A robot's upper arm is worked by a crank, and a weight on the crank's tail balances part of it. The weight must give at least 1.1 kN m about the crank's axis with the crank level. It sits on the crank's flat outer face. From the axis, that face has five holes for M16 screws, put in from the crank's side, at (back, up) 628, −40; 628, 80; 730, 80; 820, 80 and 910, 80 mm. Two 12 mm dowels stand out 25 mm at 628, 200 and 865, 80. Outward, the weight may not pass the neighbouring motor's end, 429 mm from the face. The foundry pours no iron wall over 60 mm. 200 a year, each handled by hoist.

Grey iron is the natural choice for dead weight, but a solid block of this size is far over the 60 mm limit. I make it a shell instead: 48 mm walls round two cores, open toward the crank, with an outer end about 55 mm thick.

To win back moment the shell is large and far out. It runs from 600 to 950 mm behind the axis, is 684 mm high at the crank and stands out 290 mm. That comes to roughly 165 kg at 0.75 m, or 1.21 kN m.

Four of the screws lie in a row at 80 mm, across the opening. A 44 mm rib along that line takes them, and also joins the front and rear walls. The threads are blind, 34 mm deep.

The two dowels only place the weight. Its mass centres about 130 mm out from the face, which would bend them at some 630 MPa, so the hoist holds it until its screws are tight. One hole is round; the other is a slot toward it, so the spacing needn't be exact. An M20 thread on top takes a hoist ring. The bare casting slopes about 10° there, so the ring couldn't sit flat on it, and a thread of 28 mm would stop its 30 mm shank short. I therefore mill a flat seat 60 mm across, 8 mm deep at its middle, with 32 mm of thread below it. The ring's collar is only 40 mm across, but its eye widens above that: in a 45 mm seat it would strike the casting's higher side about 2 mm before the collar sits. About 7 mm of wall is left under the thread, so its drill may break into the core, which does no harm. Apart from this seat, only the face toward the crank is milled.

The model, in build123d:

```python
"""Counterweight."""

import math
from bisect import bisect
from functools import cache
from itertools import accumulate
from build123d import *

DRAFT = 1.5
SLOPE = math.tan(math.radians(DRAFT))
TOOLING_D = 9  # holes that hold a casting on the machine's table
LIFT_D, LIFT_DEEP = 20, 32  # threads for hoist rings
SLOT_PLAY = 1  # beside a pilot or another dowel, a dowel stands in a slot with so much room toward it and away from it
CENTRE = [(0, 0)]


def polar(r, angle, centre=(0, 0)):
    return centre[0] + r * math.cos(math.radians(angle)), centre[1] + r * math.sin(math.radians(angle))


WEIGHT_ROWS = [(0, -950, -600, -262, 422), (80, -925, -602, -256, 416), (160, -872, -606, -232, 392), (230, -805, -612, -185, 345), (290, -728, -622, -95, 255)]
WEIGHT_WALL = 48
WEIGHT_BOLTS = [(-628, -40), (-628, 80), (-730, 80), (-820, 80), (-910, 80)]
WEIGHT_DOWELS = [(-628, 200), (-865, 80)]  # they place the weight; the hoist holds it until its screws are tight
FLIP = Rot(180, 0, 0)
PLAN = Rot(-90, 0, 0)  # lays a plan (z up) into a side view (y up)


def up(z, points=CENTRE, frame=Location()):
    """Places on a face that looks along +z."""
    return [frame * Pos(x, y, z) for x, y in points]


def down(z, points=CENTRE, frame=Location()):
    """Places on a face that looks along -z."""
    return [frame * Pos(x, y, z) * FLIP for x, y in points]


def disc(d, z0, z1, at=(0, 0)):
    return Solid.make_cylinder(d / 2, abs(z1 - z0), Plane((*at, min(z0, z1))))


def belt(circles, z=0):
    """The outline that runs anticlockwise round circles (x, y, r); a negative r is a hollow."""
    pairs = list(zip(circles, circles[1:] + circles[:1]))
    ways = [math.degrees(math.atan2(b[1] - a[1], b[0] - a[0]) - math.acos((a[2] - b[2]) / math.dist(a[:2], b[:2]))) for a, b in pairs]
    edges = []
    for (a, b), before, after in zip(pairs, ways[-1:] + ways, ways):
        turn = (after - before) % 360 - 360 * (a[2] < 0)
        edges.append(Edge.make_three_point_arc(*[(*polar(a[2], before + turn * f, a), z) for f in (0, 0.5, 1)]))
        edges.append(Edge.make_line((*polar(a[2], after, a), z), (*polar(b[2], after, b), z)))
    return Face(Wire(edges))


def section(x, y0, y1, z0, z1, n, slope):
    """The outline across x. n: 2 is an ellipse, 6 nearly square. Both halves lean in from z = 0 by slope."""
    y, half, edges = (y0 + y1) / 2, (y1 - y0) / 2, []
    turns = [k * math.pi / 400 for k in range(401)]
    rise = [abs(math.sin(t)) ** (2 / n) if 0 < k < 400 else 0 for k, t in enumerate(turns)]
    for high in (z1, z0):
        lean = slope * abs(high)
        fine = [Vector(x, y + (half - lean * r) * math.copysign(abs(math.cos(t)) ** (2 / n), math.cos(t)), high * r) for t, r in zip(turns, rise)]
        run = [0, *accumulate((b - a).length for a, b in zip(fine, fine[1:]))]
        spots = [(bisect(run, s := run[-1] * k / 16) - 1, s) for k in range(1, 16)]
        points = [fine[0], *(fine[i] + (fine[i + 1] - fine[i]) * ((s - run[i]) / (run[i + 1] - run[i])) for i, s in spots), fine[-1]]
        ways = [Vector(0, -lean, way * high).normalized() * (run[-1] / 16) for way in (1, -1)]
        edges.append(Edge.make_spline(points, ways, parameters=list(range(17)), scale=False))
    return Wire(edges)


def even(rows, count=18):
    """Rows at even steps, on curves that pass through the given ones and never overshoot them."""
    steps = [b[0] - a[0] for a, b in zip(rows, rows[1:])]
    rates = [[(v - u) / h for u, v in zip(a, b)] for a, b, h in zip(rows, rows[1:], steps)]
    slopes = [rates[0], *([2 * p * q / (p + q) if p * q > 0 else 0 for p, q in zip(a, b)] for a, b in zip(rates, rates[1:])), rates[-1]]
    out = []
    for i in range(count):
        s, k = i * sum(steps) / (count - 1), 0
        while k < len(steps) - 1 and s > steps[k]:
            s, k = s - steps[k], k + 1
        t, h = s / steps[k], steps[k]
        out.append([(1 + 2 * t) * (1 - t) ** 2 * a + t * (1 - t) ** 2 * h * p + t * t * (3 - 2 * t) * b + t * t * (t - 1) * h * q
                    for a, b, p, q in zip(rows[k], rows[k + 1], slopes[k], slopes[k + 1])])
    return out


def flowing(rows, wall=0, span=None, at=Plane.XY, sections=18):
    """A smooth solid along x through rows (x, y0, y1, z0, z1, n); with wall, the room inside it, over span. The wall may be a function of x."""
    rows, thick = even(rows, 60), wall if callable(wall) else lambda x: wall
    near = [(rows[max(k - 1, 0)], rows[min(k + 1, len(rows) - 1)]) for k in range(len(rows))]
    steep = [[math.hypot(1, (b[i] - a[i]) / (b[0] - a[0])) for i in range(1, 5)] for a, b in near]
    rows = [(r[0], *(r[i + 1] + thick(r[0]) * s[i] * (-1) ** i for i in range(4)), r[5], SLOPE * max(s[:2]))
            for r, s in zip(rows, steep) if not span or span[0] <= r[0] <= span[1]]
    return Solid.make_loft([at * section(*r) for r in even(rows, sections)])


def drill(places, d, depth):
    """Holes into the face at each place."""
    add([place * disc(d, -depth, 0.5) for place in places], mode=Mode.SUBTRACT)


def slot_place(first, second):
    """The second place, with x toward the first."""
    return Location(Plane(second.position, first.position - second.position, second.z_axis.direction))


def dowel_slot(places, d, depth):
    """A pilot or dowel stands at the first place. The slot at the second holds the angle and leaves their distance free."""
    add(slot_place(*places) * Solid.extrude(belt([(-SLOT_PLAY, 0, d / 2), (SLOT_PLAY, 0, d / 2)]), (0, 0, -depth)), mode=Mode.SUBTRACT)


WEIGHT_TOOLING = [(-700, -20), (-700, 180), (-760, -20), (-760, 180)]
WEIGHT_LIFT, LIFT_SEAT_D = Pos(-755, 406.5, 90) * PLAN, 60  # a milled flat for the hoist ring, 8 below the sloping casting at its middle


def weight_loft(wall=0, below=0):
    rows = [(z - below * (z == 0), x0, x1, (y0 - y1) / 2, (y1 - y0) / 2, 3.6) for z, x0, x1, y0, y1 in WEIGHT_ROWS]
    middle = (WEIGHT_ROWS[0][3] + WEIGHT_ROWS[0][4]) / 2
    return flowing(rows, wall, (-10, 236) if wall else None, Plane((0, middle, 0), (0, 0, 1), (0, 1, 0)))


def weight_room():
    with BuildPart() as room:
        add(weight_loft(WEIGHT_WALL, 5))
        with Locations((-800, WEIGHT_BOLTS[-1][1], 150)):
            Box(400, 44, 400, mode=Mode.SUBTRACT)  # the rib that takes the bolts
    return room.part


@cache
def make_counterweight():
    """Open toward the crank: the shop pours no iron wall over 60"""
    with BuildPart() as weight:
        add(weight_loft())
        add(weight_room(), mode=Mode.SUBTRACT)
        drill(down(0, WEIGHT_BOLTS), 16, 34)
        drill(down(0, WEIGHT_DOWELS[:1]), 12, 27)
        dowel_slot(down(0, WEIGHT_DOWELS), 12, 27)
        drill([WEIGHT_LIFT * Pos(0, 0, 15)], LIFT_SEAT_D, 15)  # from above the casting's higher side down to the flat
        drill([WEIGHT_LIFT], LIFT_D, LIFT_DEEP)
        drill(up(400, WEIGHT_TOOLING), TOOLING_D, 400)
    return weight.part


result = make_counterweight()
```
